Cables and hoses run along the square steel tubes of an outdoor washing robot, and each needs a fixed point where a cable tie can hold it. Bundles are 6.5 to 23 mm thick. The ties are up to 9 mm wide and 2 mm thick.

The tubes are 40 to 60 mm wide and their walls 1.5 to 2.5 mm, with outer corners rounded to twice the wall. The 40 mm tube has a 2 mm wall, and cables run across it. Some are closed, so no holes in them, please. Cables run along some tubes and across others. A snagged cable may pull on the fixing point with 200 N. Allow at most 12 mm of height, so that the cables stay close to the frame. There are 17 on each machine and 30 machines a year, so 510 in all.

No holes means a fixing point that is welded on, and 510 a year means it should need no bending. I cut a small flat bridge from 4 mm S235 by laser and stand it on edge on the tube.

It is 40 mm long and 9 mm high. The cable lies along its top, and the tie passes under the bar through a slot 12 mm wide and 5 mm high. That takes a 9 x 2 mm tie with room to thread it. Two feet of 14 mm are left for the weld, and the bridge is no longer than the narrowest tube is wide. Across that tube its ends reach over the 4 mm corner radii, so only 10 mm of each foot stands on the flat and is welded there, along both sides. That is enough: 200 N sideways on a 23 mm bundle, 20.5 mm above the tube, gives 4100 N mm on 53 mm³ of foot, or 77 MPa.

The bar over the slot is 4 x 4 mm. 200 N at the middle of a 12 mm span gives 600 N mm on 10.7 mm³, or 56 MPa. The upper corners have a 4 mm radius, so they don't dig into a sheath where the cable bends away. The bridges are coated with the frame.

The part in build123d (millimetres):

```python
"""Tie bridge. Stands on edge on a tube; a cable tie passes under its bar."""

from build123d import *

CUT = Mode.SUBTRACT
BRIDGE_L, BRIDGE_H, BRIDGE_BAR, BRIDGE_SLOT = 40, 9, 4, 12

with BuildPart() as bridge:
    with BuildSketch() as outline:
        Rectangle(BRIDGE_L, BRIDGE_H, align=(Align.CENTER, Align.MIN))
        fillet(outline.vertices().group_by(Axis.Y)[-1], BRIDGE_BAR)
        RectangleRounded(BRIDGE_SLOT, 2 * (BRIDGE_H - BRIDGE_BAR), 1.5, mode=CUT)
    extrude(amount=BRIDGE_BAR)

result = bridge.part
```
